This is the floor of a small ROV; everything low down bolts to it. Coordinates in mm: x to port of the centreline, y aft; ± means both sides.

- M5 bolts, ribs: (±159,−238), (±171,−212), (±163,−26), (±163,2), (±166,189), (±154,215)
- M5, housing saddles: (±78,−185), (±78,70)
- M5, battery box (5 kg): (±61,−110), (±61,115)
- M5, tether post: (0,166), (0,182); 230 N aft or sideways
- M5 studs: feet (±110,−105), (±60,170), too short for nuts; ballast x ±90, y 7, 47, 130, 170; anode (−135,−8)
- M5, 1 kg tool: x 110/140, y −85/−35
- M4, lamps: x ±161/±177, y −195/−171
- Velocity log below (−30,−162): three M3 on radius 24, at 30, 150 and 270° from x; its guard, M4 on a 57 square; its cable's 20 mm grommet at (−95,−162)
- M3 cable clips: (±84,−125), (±84,−55), (−103,−110), (−103,−70), (83,−80)
- Spare 3.4 mm holes, 24 in all: x ±118/±128, y −205, −195, −185; x ±122/±132, y 168, 178, 188

Salt water, 20 a year.

The loads are small for a plate this wide, so the threads set its thickness. Feet, ballast studs, anode and tool screw straight into the plate, and 6 mm gives an M5 thread 1.2 diameters of grip.

I cut it by laser from 5052-H32, which stands up to sea water, then drill and tap it and anodise it. Twenty a year doesn't pay for a press tool.

The outline reaches out only where something bolts on: arms to the six ribs, with ears behind the front pair for the lamps. Between them it draws in to 112 mm from the centreline. Three windows take out about 0.29 kg (179 cm² × 6 mm).

The log's screws are countersunk from above. Outline, windows and the holes left empty get a 0.4 mm chamfer on both faces, because hands and cables touch them. The anode's thread is cut after anodising, because the coat insulates and the zinc protects the plate only through bare metal.

The model, in FreeCAD:

```python
"""Base plate, drawn with its underside at z = 0 and z up; BASE_Z is its height in the ROV."""

import math
import FreeCAD as App
import Part
from FreeCAD import Vector

MID_Y = -12  # the middle ribs' centre line
PLATE_T = 6
PLATE_CORNER_R = 5
BASE_Z = 30  # underside
DECK_OUTER = 272
RIB_W = 50
FOOT_BOLT_IN = 17
RIB_BOLT_PITCH = 28
FRONT_GUARD = (278, -278)
REAR_GUARD = (273, 255)
GUARD_SKEW = 25
GUARD_RUN = 108
MID_RIB_RUN = 92
BASE_FRONT, BASE_REAR, BASE_WAIST = -212, 188, 112
BASE_EAR = (185, -160)  # it carries the heel of a lower light's clamp
BASE_WINDOWS = ((0, -46, 96, 140), (42, -162, 48, 68), (-136, -62, 32, 56))  # x, y, across, along
SPARE_HOLES, SPARE_PITCH, SPARE_D = ((118, -195), (122, 178)), 10, 3.4
BUFFERS = ((110, -105), (60, 170))
POST_FOOT_YS = (160, 188)
POST_SCREW_IN = 6
BASE_ANODE = (-135, -8)
SADDLE_YS = (-185, 70)
LEG_IN = 70
LEG_W = 16
PAYLOAD_AT, PAYLOAD_PITCH = (125, -60), (30, 50)  # four M5 holes; a tool lies on the base plate, between saddle and light, and reaches into the camera's view
WEIGHT_X, WEIGHT_PITCH = 90, 40
WEIGHT_STACKS = ((27, 0), (150, 3))  # y, layers; nuts run down fixed studs to any height of stack, and the forward studs are for trimming in the tank
BOX_Y = -40
BOX_FOOT_X = 61
BOX_FOOT_YS = (-70, 155)
DVL_AT = (-30, -162)
DVL_SCREW_R = 24
LOG_PASS_D = 20  # the log's lead goes through the base plate with its penetrator on it
LOG_GUARD_H = 26
LOG_GUARD_PITCH = 57
LOWER_LIGHT = (169, -276)
COLLAR_Z = -81
COLLAR_SCREW_X = 8
HEEL_SCREW_Z = -105
THIN_D, CABLE_GRIP = 4, 0.2  # clips and ties press so far into a cable's sheath
BASE_LANE_X, BASE_CLIP_YS, THIN_LANE_X, THIN_CLIP_YS = 76, (-125, -55), 95, (-110, -70)
PAYLOAD_SOCKET, PAYLOAD_SOCKET_Y = (12, 40), -70
CLIP_SCREW_OUT = 6
EDGE = 0.4  # chamfer on the plate's cut edges
SIDES = (1, -1)


def polar(r, angle):
    return r * math.cos(math.radians(angle)), r * math.sin(math.radians(angle))


def corners(across, along, y=0):
    return [(s * across / 2, y + e * along / 2) for e in SIDES for s in SIDES]


def both(points):
    """Points of the port side, then their twins to starboard."""
    return [(s * x, y) for s in SIDES for x, y in points]


def whole(half):
    """A closed outline from its port half."""
    return [*half, *[(-x, y) for x, y in reversed(half)]]


def plan(place, x, y):
    p = place.multVec(Vector(x, y, 0))
    return p.x, p.y


def ribs():
    """Front guard, middle rib and rear guard; x points outboard."""
    up = Vector(0, 0, 1)
    return [App.Placement(Vector(*FRONT_GUARD, 0), App.Rotation(up, -GUARD_SKEW)),
            App.Placement(Vector(DECK_OUTER, MID_Y, 0), App.Rotation()),
            App.Placement(Vector(*REAR_GUARD, 0), App.Rotation(up, GUARD_SKEW))]


RIB_RUNS = (GUARD_RUN, MID_RIB_RUN, GUARD_RUN)
RIB_FOOT_BOLTS = [plan(r, -run - FOOT_BOLT_IN, e * RIB_BOLT_PITCH / 2) for r, run in zip(ribs(), RIB_RUNS) for e in SIDES]
LEG_SCREWS = [(LEG_IN + LEG_W / 2, y) for y in SADDLE_YS]
WEIGHT_STUDS = [p for at, _ in WEIGHT_STACKS for p in corners(2 * WEIGHT_X, WEIGHT_PITCH, at)]
POST_FOOT_SCREWS = [(0, POST_FOOT_YS[0] + POST_SCREW_IN), (0, POST_FOOT_YS[1] - POST_SCREW_IN)]
LOG = App.Placement(Vector(*DVL_AT, BASE_Z - LOG_GUARD_H), App.Rotation())
LOG_PASS = (-THIN_LANE_X, DVL_AT[1])
PAYLOAD_HOLES = [(PAYLOAD_AT[0] + x, y) for x, y in corners(*PAYLOAD_PITCH, PAYLOAD_AT[1])]
DVL_SCREWS, LOG_GUARD_SCREWS = [polar(DVL_SCREW_R, a) for a in (30, 150, 270)], corners(LOG_GUARD_PITCH, LOG_GUARD_PITCH)
BOX_FEET = both([(BOX_FOOT_X, y) for y in BOX_FOOT_YS])
COLLAR_SCREWS = both([(LOWER_LIGHT[0] + s * COLLAR_SCREW_X, LOWER_LIGHT[1] - z) for z in (COLLAR_Z, HEEL_SCREW_Z) for s in SIDES])


def clip_screw(x, y, toward, room):
    return x + toward * (room / 2 + CLIP_SCREW_OUT), y


BASE_CLIP_SCREWS = [
    *[clip_screw(s * BASE_LANE_X, y, s, THIN_D - CABLE_GRIP) for y in BASE_CLIP_YS for s in SIDES],
    *[clip_screw(-THIN_LANE_X, y, -1, THIN_D - CABLE_GRIP) for y in THIN_CLIP_YS],
    clip_screw(THIN_LANE_X, PAYLOAD_SOCKET_Y - PAYLOAD_SOCKET[1] / 4, -1, PAYLOAD_SOCKET[0])]


def bore(part, points, d, sink=0):
    """Holes through the plate; sink is the countersink across."""
    part = part.cut([Part.makeCylinder(d / 2, PLATE_T, Vector(x, y, 0)) for x, y in points])
    if sink:
        h = (sink - d) / 2
        part = part.cut([Part.makeCone(d / 2, sink / 2, h, Vector(x, y, PLATE_T - h)) for x, y in points])
    return part


BASE_EMPTY_HOLES = [
    (both([(x + i * SPARE_PITCH, y + k * SPARE_PITCH) for x, y in SPARE_HOLES for i in (0, 1) for k in (-1, 0, 1)]), SPARE_D),
    (PAYLOAD_HOLES, 5)]
BASE_HOLES = [
    (both(RIB_FOOT_BOLTS + LEG_SCREWS) + [(x, y + BOX_Y) for x, y in BOX_FEET] + POST_FOOT_SCREWS, 5.5),
    ([plan(LOG, *p) for p in DVL_SCREWS], 3.4, 6.72),
    ([plan(LOG, *p) for p in LOG_GUARD_SCREWS], 4),
    (COLLAR_SCREWS, 4.5),
    (BASE_CLIP_SCREWS, 3),
    (WEIGHT_STUDS + both(BUFFERS), 5)]
BASE_ANODE_HOLE = ([BASE_ANODE], 5)


def rounded_plate(points, r):
    """A plate with this outline, its corners rounded to r."""
    points = [Vector(x, y, 0) for x, y in points]
    arcs = []
    for i, p in enumerate(points):
        u = (points[i - 1] - p).normalize()
        v = (points[(i + 1) % len(points)] - p).normalize()
        half = u.getAngle(v) / 2
        run = r / math.tan(half)
        middle = p + (u + v).normalize() * (r / math.sin(half) - r)
        arcs.append((p + u * run, middle, p + v * run))
    edges = []
    for i, (start, middle, end) in enumerate(arcs):
        edges.append(Part.LineSegment(arcs[i - 1][2], start).toShape())
        edges.append(Part.Arc(start, middle, end).toShape())
    return Part.Face(Part.Wire(edges)).extrude(Vector(0, 0, PLATE_T))


def base_flat():
    front, _, rear = ribs()
    toe, arm = -GUARD_RUN - 5, DECK_OUTER - MID_RIB_RUN - 5
    flat = rounded_plate(
        whole([(92, BASE_FRONT), (138, -254), plan(front, toe, -RIB_W / 2), plan(front, toe, RIB_W / 2), BASE_EAR,
               (BASE_WAIST, BASE_EAR[1]), (BASE_WAIST, -122), (arm, -100), (arm, MID_Y + RIB_W / 2), (BASE_WAIST, 40),
               (BASE_WAIST, 150), plan(rear, toe, -RIB_W / 2), plan(rear, toe, RIB_W / 2), (135, 216), (92, BASE_REAR)]),
        PLATE_CORNER_R)
    for x, y, across, along in BASE_WINDOWS:
        a, b = across / 2, along / 2
        flat = flat.cut(rounded_plate([(x - a, y - b), (x + a, y - b), (x + a, y + b), (x - a, y + b)], 15))
    return bore(flat, [LOG_PASS], LOG_PASS_D)


base = base_flat()
for holes in BASE_EMPTY_HOLES:
    base = bore(base, *holes)

# Both rims of the outline, of the windows, and of the holes that no screw fills
base = base.makeChamfer(EDGE, [e for e in base.Edges if e.BoundBox.ZLength < 0.1])

for holes in [*BASE_HOLES, BASE_ANODE_HOLE]:
    base = bore(base, *holes)

result = base
Part.show(result)
```
